Circuit board that stands upright behind a small screen. Positions are from its centre, seen from the rear, in mm.
- Supports: four posts with 1.7 mm screws at (±17.6, ±19.1), heads 3.2 across.
- Room: 43.6 x 46.6, corner radius 4.8. Four snap hooks, 5 wide at ±11 up, narrow it to 40.9.
- A plastic shelf lies 20.2 up, from x = -14.7 to 14.7. It must be able to rest on the board when a key is pressed, with up to 75 N.
- Four webs under the shelf, 1.2 wide, at x = ±4.8 and ±14.1, reach down to 16.5 up.
- Three key switches at x = 0 and ±9.6: pins 4.5 apart at 16.9 up, legs 7 apart and 2.5 lower.
- The screen's flat tail, 6.5 wide, comes round the lower edge at x = 9.6.
- Dry indoor use; 30,000 a year.

The hooks set the width: 40 mm leaves 0.45 mm a side. The height is 43 mm, and the corners have a 2 mm radius. FR4, 1.2 mm thick, carries the circuit and also serves as a support for the shelf.

Between the outer webs the upper edge is cut down to 20.1 mm, 0.1 mm below the shelf, so the shelf touches as soon as it bends. About 23 mm of edge remains between the slots, but a pressed key loads mainly the stretch between its own two webs, 7.6 mm at the outer keys: 75 / (7.6 x 1.2) = 8.2 MPa, well below the 40 MPa or so at which a shelf of ABS yields. The slots are 1.7 mm wide, 0.25 mm a side round the webs, and end 0.6 mm below them.

A notch 8 mm wide and 1.5 mm deep lets the tail round the lower edge without a pinch. Screw holes are 1.9 mm. The switches solder through holes of 1.0 mm for the pins and 1.3 mm for the legs, which hold better than surface joints under a thumb.

The model, in CadQuery:

```python
"""Main board. The display's side is z = 0."""

import math
import cadquery as cq

DRAFT = 0.5
LEAD_IN = 0.3
BODY_H = 62
BODY_D = 41
WALL = 1.8
BEZEL_Z, BEZEL_PROUD, FACE_T = 35.4, 3, 2
SHELF_T = 1.2
SHELF_PLAY = 0.1
OUTER_WEB_X = 14.1
WEB_SLOT = 1.7
BUTTON_PITCH = 9.6
BUTTON_Y = 8.5
OUTER_BUTTON_W, MIDDLE_BUTTON_W, BUTTON_D = 4.8, 6.4, 5.6
BUTTON_LIP = 0.8
BUTTON_FLANGE_T = 1.2
RIDGE_H = 1
KEY_PAD_T = 2
FREE_PLAY = 0.2
KEY_TRAVEL = 0.8
CLEAR_D = 1.9
DISPLAY_H = 33.7
DISPLAY_T = 2.1
DISPLAY_PLAY = 0.15
DISPLAY_DOWN = 0.5  # the driver's ledge lies below the lit area
GASKET_T = 0.5
DISPLAY_SQUEEZE = 0.28
PAD_T = 2
BOARD_W, BOARD_H, BOARD_T, BOARD_R = 40, 43, 1.2, 2
BOARD_HOLE_X, BOARD_HOLE_UP = 17.6, 19.1
NOTCH_W, NOTCH_D, NOTCH_R = 8, 1.5, 0.6  # the tail's way round the lower edge
TAIL_SOCKET_AT = (9.6, -10.2)
SWITCH_PIN_PITCH = 4.5
SWITCH_PIN_HOLE = 1
SWITCH_LEG_PITCH = 7
SWITCH_LEG_HOLE = 1.3
SWITCH_LEG_BACK = 2.5
PLUNGER_TIP = 3.15
SLOPE = math.tan(math.radians(DRAFT))
ROOM_TOP = BODY_H - WALL
DISPLAY_UP = FACE_T + GASKET_T * (1 - DISPLAY_SQUEEZE)
BOARD_UP = DISPLAY_UP + DISPLAY_T + PAD_T * (1 - DISPLAY_SQUEEZE)
POCKET_H = DISPLAY_H + 2 * DISPLAY_PLAY
BUTTONS = [(-BUTTON_PITCH, OUTER_BUTTON_W), (0, MIDDLE_BUTTON_W), (BUTTON_PITCH, OUTER_BUTTON_W)]
BUTTON_Z = round(ROOM_TOP - (BODY_D - BUTTON_Y + BUTTON_D / 2 + BUTTON_LIP) * SLOPE - FREE_PLAY, 2)
RIDGE_UP = BUTTON_Z - BUTTON_FLANGE_T - RIDGE_H - BEZEL_Z
SWITCH_UP = RIDGE_UP - KEY_PAD_T - PLUNGER_TIP
SWITCHES = [(-x, SWITCH_UP) for x, _ in BUTTONS]
SHELF_UP = RIDGE_UP - KEY_TRAVEL + (BEZEL_PROUD + BUTTON_Y - FACE_T) * SLOPE
WEBS, WEB_FOOT = (-OUTER_WEB_X, -BUTTON_PITCH / 2, BUTTON_PITCH / 2, OUTER_WEB_X), POCKET_H / 2 - DISPLAY_DOWN
BOARD_EDGE_UP = round(SHELF_UP - SHELF_T + (BOARD_UP - FACE_T) * SLOPE - SHELF_PLAY, 2)
BOARD_SCREWS = [(x, up) for up in (BOARD_HOLE_UP, -BOARD_HOLE_UP) for x in (-BOARD_HOLE_X, BOARD_HOLE_X)]

notch = (
    cq.Workplane("XY")
    .box(NOTCH_W, 2 * NOTCH_D, BOARD_T, centered=(True, True, False))
    .edges("|Z")
    .fillet(NOTCH_R)
    .translate((TAIL_SOCKET_AT[0], -BOARD_H / 2, 0))
)

board = (
    cq.Workplane("XY")
    .box(BOARD_W, BOARD_H, BOARD_T, centered=(True, True, False))
    .edges("|Z")
    .fillet(BOARD_R)
    .cut(notch)
)

# the bezel's shelf bears on this edge, and its webs pass through the slots
board = (
    board.faces(">Z")
    .workplane(origin=(0, 0, BOARD_T))
    .pushPoints([(0, BOARD_EDGE_UP + BOARD_H / 2)])
    .rect(2 * OUTER_WEB_X, BOARD_H)
    .cutThruAll()
    .pushPoints([(x, BOARD_H / 2) for x in WEBS])
    .slot2D(BOARD_H - 2 * (WEB_FOOT - 2 * LEAD_IN), WEB_SLOT, 90)
    .cutThruAll()
)

switch_pins = [(x + side * SWITCH_PIN_PITCH / 2, up) for x, up in SWITCHES for side in (-1, 1)]
switch_legs = [(x + side * SWITCH_LEG_PITCH / 2, up - SWITCH_LEG_BACK) for x, up in SWITCHES for side in (-1, 1)]

board = (
    board.faces(">Z")
    .workplane(origin=(0, 0, BOARD_T))
    .pushPoints(BOARD_SCREWS)
    .hole(CLEAR_D)
    .pushPoints(switch_pins)
    .hole(SWITCH_PIN_HOLE)
    .pushPoints(switch_legs)
    .hole(SWITCH_LEG_HOLE)
)

result = board
```
